We need the panel that carries every connection of a tabletop air pump unit; 20,000 a year. Datum: its outer face, the unit's middle (y) and the table (z).

- Case: the window is 105 wide at z 21, its sides lean in 3°, and its top is at z 48.2. The bowed case wall stands up to 6 mm in front of the datum. Ribs at y ±12 have slots 2.2 wide, with floors at z 15.6 and 51.4. Stops stand behind at y ±52.5.
- Air plug, z 34: five 3.8 spigots, 8.5 long, 7.5 apart. Latches 2.6 thick, 7 and 9 high, at y -23.8 and +23.8, hook 2.05 behind the datum and need 1.6 of inward room.
- O-rings 3.5 x 1.5, kept in by a cover 7.4 wide, 37.4 long and 3 thick, with a gate stub on one long side, 3.75 from its middle (at y 3.75 when the stub is on top).
- Inside: five hoses, 3 mm bore.
- Rocker cut-out 13 x 19.2 high at y -41, z 34.5. M8 jack at y 43, z 28.5; M6 jack at y 43, z 40.

Users push the plug with 60 N. Air is at 1.1 bar, or at a vacuum of 0.65 bar.

Five seals, five hose ends and a snap-in switch in one piece point to moulded ABS, with two slides for the barbs.

The plate is 1.8 mm thick, which suits the 2.2 mm slots and the latch hooks. At 108 x 35 mm it overlaps the window, so the slots and stops can take the plug's push. A 1.5 mm rim fills the window, leans 3° with it and follows the bow of the case. Its root is rounded 0.9 mm.

Behind the plate a block 6.3 mm deep from the datum holds the O-ring seats. They are 6.2 mm across: (6.2 - 3.8) / 2 leaves 1.2 mm for a 1.5 mm ring, a squeeze of 0.3. Beyond them, 4.1 mm bores guide the spigots. Each port ends in a barb with a 4 mm square-backed ridge for the 3 mm hose.

The cover's pocket has two small side recesses for its gate stub, so the cover goes in either way round. The latch windows are 7.5 and 9.5 mm high, so a reversed plug is refused.

The model, in CadQuery:

```python
"""Connector panel. x = 0 is the unit's middle and +x points into the unit, so the datum face lies at x = -59; y and z are the brief's."""

import math
import cadquery as cq

DRAFT, PIN_DRAFT, LEAD_IN = 1, 0.6, 0.3
SHUT_OFF = 3  # the lean of the window's sides, which the rim follows
BARB_D, BARB_RIDGE, BARB_TIP, BARB_BORE, BARB_L = 3.5, 4, 3.5, 1.5, 6  # the ridge has a square back
BARB_LEAD = 0.3  # the chamfer that enters the hose's bore
HALF_X, HALF_Y, BOW, CORNER_CUT = 65, 77, 3, 17
PARTING = 21
TOP = 76
SHELL_DRAFT = 1.2
WINDOW_W = 104.4
WINDOW_TOP = 48
RIM_WALL, RIM_IN, RIM_FILLET, SOCKET_FILLET = 1.5, 0.6, 0.9, 0.8
PLATE_X, PLATE_T, PLATE_W, PLATE_Z = -59, 1.8, 108, (16, 51)
PORT_Z, PORT_PITCH, PORT_BORE, PORT_DEPTH, PORT_WALL = 34, 7.5, 4.1, 9, 1.3
SEAT_D = 6.2
SEAT_L = 2
COVER_W, COVER_T, COVER_PLAY = 7.4, 3, 0.2  # the cover that keeps the O-rings in their seats
GATE_POCKET = (4, 0.6, 1.5)  # in the panel, for the stub of the cover's gate: length, room and depth; a second one lets the cover go in either way round
LATCH_Y, LATCH_T, LATCH_H = 23.8, 2.6, (7, 9)  # the two heights key the plug
LATCH_PLAY = 0.25
LATCH_ROOM = 1.6
SWITCH_AT, DC_AT, MIRROR_JACK_AT = (-41, 34.5), (43, 28.5), (43, 40)  # (y, z); a finger fits between latch and plugs
ROCKER_CUT = (19.2, 13)
DC_THREAD = 8
JACK_THREAD = 6
PANEL_HOLE_PLAY = 0.2


def barb_profile(root):
    """(length, radius) of a hose barb from its root to its tip."""
    steps = [(BARB_D / 2, 0), (BARB_D / 2, BARB_L / 2), (BARB_RIDGE / 2, BARB_L / 2), (BARB_TIP / 2, BARB_L - BARB_LEAD), (BARB_TIP / 2 - BARB_LEAD, BARB_L)]
    return [(root + length, radius) for radius, length in steps]


PORT_YS = [(k - 2) * PORT_PITCH for k in range(5)]
SOCKET_END = PORT_DEPTH + PORT_WALL  # from the datum face
LATCHES = list(zip((-1, 1), LATCH_H))


def turned(profile):
    """A body turned about a port's axis, from (depth behind the datum face, radius)."""
    return (
        cq.Workplane("XY", origin=(PLATE_X, 0, PORT_Z))
        .polyline(profile)
        .close()
        .revolve(360, (0, 0, 0), (1, 0, 0))
    )


def socket():
    """A port's sleeve with its barb, not yet bored."""
    radius = PORT_BORE / 2 + PORT_WALL
    end_radius = radius - (SOCKET_END - PLATE_T) * math.tan(math.radians(DRAFT))
    return turned([(PLATE_T, 0), (PLATE_T, radius), (SOCKET_END, end_radius), *barb_profile(SOCKET_END), (SOCKET_END + BARB_L, 0)])


def socket_bore():
    """An O-ring's seat, the bore that guides the spigot behind it, and the barb's."""
    seat, stem, slope = COVER_T + SEAT_L, PORT_WALL + BARB_L, math.tan(math.radians(PIN_DRAFT))
    return turned([
        (COVER_T, 0),
        (PORT_DEPTH + stem, 0),
        (PORT_DEPTH + stem, BARB_BORE / 2),
        (PORT_DEPTH, BARB_BORE / 2 + stem * slope),
        (PORT_DEPTH, PORT_BORE / 2),
        (seat, PORT_BORE / 2 + (PORT_DEPTH - seat) * slope),
        (seat, SEAT_D / 2 - SEAT_L * slope),
        (COVER_T + LEAD_IN, SEAT_D / 2),
        (COVER_T, SEAT_D / 2 + LEAD_IN),
    ])


def rim_outline(inset=0, shrink=0):
    """The window's outline, inset in width and height, then with each side moved in by shrink."""
    lean = math.radians(SHUT_OFF)
    low, high = PARTING + inset + shrink, WINDOW_TOP - inset - shrink
    foot, head = [
        WINDOW_W / 2 - inset - shrink / math.cos(lean) - (z - PARTING - inset) * math.tan(lean)
        for z in (low, high)
    ]
    return [(-foot, low), (foot, low), (head, high), (-head, high)]


outside = cq.Plane.named("YZ", (PLATE_X, 0, 0))
inside = cq.Plane.named("YZ", (PLATE_X + PLATE_T, 0, 0))


def rim_block(inset, draft):
    """The outline drawn from the plate towards the wearer, narrowing on the way."""
    length = HALF_X + PLATE_X
    return (
        cq.Workplane(outside)
        .polyline(rim_outline(inset))
        .close()
        .workplane(offset=-length)
        .polyline(rim_outline(inset, length * math.tan(math.radians(draft))))
        .close()
        .loft()
    )


# the rim fills the shell's window and follows its bow
bow_radius = ((HALF_Y - BOW - CORNER_CUT) ** 2 + BOW**2) / (2 * BOW)
bow = (
    cq.Workplane("XY", origin=(bow_radius - HALF_X, 0, PARTING - 1))
    .circle(bow_radius - RIM_IN)
    .extrude(TOP - PARTING + 1, taper=SHELL_DRAFT)
)
rim = rim_block(0, DRAFT).cut(rim_block(RIM_WALL, -DRAFT)).intersect(bow)

plate = (
    cq.Workplane(outside)
    .center(0, sum(PLATE_Z) / 2)
    .rect(PLATE_W, PLATE_Z[1] - PLATE_Z[0])
    .extrude(PLATE_T)
    .edges("|X")
    .fillet(2)
)
roots = cq.selectors.BoxSelector(
    (PLATE_X - 0.1, -WINDOW_W / 2, PARTING - 0.1),
    (PLATE_X + 0.1, WINDOW_W / 2, WINDOW_TOP + 0.1),
)
panel = plate.union(rim).edges(roots).fillet(RIM_FILLET)

# air socket
pad_w = COVER_W + 2 * PORT_WALL
pad = (
    cq.Workplane(inside)
    .center(0, PORT_Z)
    .slot2D(4 * PORT_PITCH + pad_w, pad_w)
    .extrude(COVER_T + SEAT_L + PORT_WALL - PLATE_T, taper=DRAFT)
)
pad_roots = cq.selectors.BoxSelector(
    (PLATE_X + PLATE_T - 0.1, -WINDOW_W / 2, PARTING),
    (PLATE_X + PLATE_T + 0.1, WINDOW_W / 2, WINDOW_TOP),
)
panel = panel.union(pad).edges(pad_roots).fillet(SOCKET_FILLET)
for y in PORT_YS:
    panel = panel.union(socket().translate((0, y, 0)))

cover_w = COVER_W + COVER_PLAY
cover_pocket = (
    cq.Workplane(outside)
    .center(0, PORT_Z)
    .slot2D(4 * PORT_PITCH + cover_w, cover_w)
    .extrude(COVER_T, taper=DRAFT)
)
panel = panel.cut(cover_pocket)
gate_outline = cq.Sketch().rect(GATE_POCKET[0], 2 * GATE_POCKET[1]).vertices().fillet(0.4).reset()
for side in (-1, 1):
    gate_pocket = (
        cq.Workplane(outside)
        .center(side * PORT_PITCH / 2, PORT_Z + side * COVER_W / 2)
        .placeSketch(gate_outline)
        .extrude(GATE_POCKET[2], taper=DRAFT)
    )
    panel = panel.cut(gate_pocket)
for y in PORT_YS:
    panel = panel.cut(socket_bore().translate((0, y, 0)))

for side, height in LATCHES:
    latch_hole = (
        cq.Workplane(outside)
        .center(side * (LATCH_Y + (LATCH_PLAY - LATCH_ROOM) / 2), PORT_Z)
        .rect(LATCH_ROOM + LATCH_T + LATCH_PLAY, height + 2 * LATCH_PLAY)
        .extrude(PLATE_T)
    )
    panel = panel.cut(latch_hole)
panel = panel.cut(cq.Workplane(outside).center(*SWITCH_AT).rect(ROCKER_CUT[1], ROCKER_CUT[0]).extrude(PLATE_T))
for spot, thread in ((DC_AT, DC_THREAD), (MIRROR_JACK_AT, JACK_THREAD)):
    panel = panel.cut(cq.Workplane(outside).center(*spot).circle((thread + PANEL_HOLE_PLAY) / 2).extrude(PLATE_T))

result = panel
```
